- A drone's wing slides onto a carbon tube, and one M6 screw keeps it from sliding off. This part gives the screw something to hold in.
- Tube: 18 mm bore, 2.9 mm wall.
- The screw enters from below, square to the tube's axis and 12 mm from its end. It is an M6x16 on a 1.8 mm lock washer, and the washer's seat lies 14 mm from the axis.
- Pull along the tube: about 200 N, the weight of a wing with its boom.
- The screw is undone for every road trip.
- Nothing may stand out of the tube's end.
- Damp air.
- 80 a year, two per aircraft.

A thread in the tube's own wall would be 2.9 mm of carbon and would soon wear out. I bond in a solid aluminium plug, turned to 17.9 mm, which leaves 0.05 mm all round for adhesive.

It is 24 mm long with the thread across its middle. That puts the end flush with the tube and leaves 9 mm of metal on either side of the screw. The screw reaches 14.2 mm in from its seat, so about 9 mm of it is in the thread, one and a half diameters. The thread runs right through, which makes tapping easy and lets either side face down.

Bare aluminium corrodes against carbon when damp, so the plug is anodised. Small chamfers at both ends lead it into the bore.

CAD program (CadQuery, mm):

```python
"""Joiner plug. z runs along the tube and x along the screw; they cross at the origin, 12 from the tube's end."""

import cadquery as cq

BOND = 0.05  # a bond line
REAR_JOINER = (23.8, 18, -800, 800)
JOINER_PLUG = 24
JOINER_PLUG_THREAD = 6  # a tapped hole is drawn at its major diameter

thread = cq.Workplane("YZ").circle(JOINER_PLUG_THREAD / 2).extrude(REAR_JOINER[1] / 2, both=True)

result = (
    cq.Workplane("XY")
    .cylinder(JOINER_PLUG, REAR_JOINER[1] / 2 - BOND)
    .edges("%CIRCLE")
    .chamfer(0.5)
    .cut(thread)
)
```
